The truck's battery bay is open on both sides, and a lift-out gate closes the lower part of each opening. I need the piece that holds one upright edge of a gate against the bay. Measure from the corner where the bulkhead's face, the plane of the gate's back and the sill meet.

A hooked clip on the gate's back runs from 65 to 195 mm above the sill. Its web stands 16 mm from the bulkhead, and its hook's near face lies 13 mm inward of the gate's back. The hook's free edge and the gate's own edge both end 2 mm from the bulkhead. To come off, the gate rises 270 mm and then moves straight outward. The battery slides out sideways past your piece, 20 mm from the bulkhead. The gate's weight rests on the sill, so expect only knocks. Indoor use. Four per truck, 240 a year.

The clip has to hook behind something solid and come free once the gate is up. A plain bar welded to the bulkhead does that, so I saw it from S235 flat and add no holes or bends.

The weld has to keep out of the gate's way. A fillet with 4 mm legs along the bar's inward face would catch the hook's edge, and one along its outer face would hold the gate off. So weld the inward face over the lowest 50 mm only, which the clip never reaches, and run a second fillet across the bar's top end.

It is 14 mm wide from the bulkhead. That leaves 2 mm to the clip's web and 6 mm to the passing battery. It is 12 mm deep, so the hook has 1 mm of play behind it and the gate hardly rattles.

The bar starts at the sill and is 315 mm long. The clip's lower end starts at 65 mm, so the gate stays guided for the first 250 mm of its lift. At 270 mm the clip is 20 mm above the bar's top and the gate can come away.

The model, in FreeCAD:

```python
"""Gate guide. x = 0 is the plane of the gate's back, y = 0 the bulkhead's face, and z = 0 the ground, 165 below the sill."""

import FreeCAD as App
import Part
from FreeCAD import Vector

SILL = 165
GUIDE_W = 14
GUIDE_T = 12
GUIDE_TOP = 480


def make_gate_guide():
    return Part.makeBox(GUIDE_T, GUIDE_W, GUIDE_TOP - SILL, Vector(0, 0, SILL))


result = make_gate_guide()
Part.show(result)
```
